Two axes of a laser cutter find their home position when a small target passes an inductive switch. This is the target. It hangs under a moving aluminium plate.

Datum: the plate's leading edge.

- M3 threads in the plate, 32 and 46 mm behind that edge, in line with the travel.
- The switch looks up with a face 18 mm long and 17 wide, its middle within 0.5 mm of the same line. Its gap to the target is 2 mm, its range 4 mm on steel.
- It must trip as the leading edge reaches the switch's middle. The plate may run on another 5 mm.
- A rail carriage lies beside it, 13 mm from the line of the screws.
- Nothing may touch the switch.

600 a year, for both axes.

The switch senses aluminium from a much shorter distance than steel, so the moving plate itself is a poor target. A flat 1.5 mm DC01 strip gives the full range.

It is 20 mm wide, at least 1 mm more than the switch's face on each side, and still 3 mm clear of the carriage. Its front edge lies flush with the plate's, so the trip point follows from the plate and needs no setting.

The strip is 52 mm long because the screws must stay away from the switch. A button head stands 1.65 mm below the strip, nearly the whole 2 mm gap. At full overrun the switch reaches 5 + 9 = 14 mm behind the edge, and the first head begins at 29 mm.

Two 3.4 mm holes keep the strip from turning. It is laser-cut, tumbled to remove burrs and powder-coated.

The part in CadQuery (millimetres):

```python
"""Home flag. Its leading edge lies on x = 0."""

import cadquery as cq

CLEAR = {3: 3.4, 4: 4.5, 5: 5.5, 6: 6.6, 8: 9}  # ISO 273, medium
T = 1.5
HOME_FLAG = (52, 20)
HOME_FLAG_HOLES = (32, 46)

result = (
    cq.Workplane("XY")
    .box(*HOME_FLAG, T, centered=(True, True, False))
    .translate((-HOME_FLAG[0] / 2, 0, -T))
    .edges("|Z")
    .fillet(2)
    .faces(">Z")
    .workplane(origin=(0, 0, 0))
    .pushPoints([(-back, 0) for back in HOME_FLAG_HOLES])
    .hole(CLEAR[3])
)
```
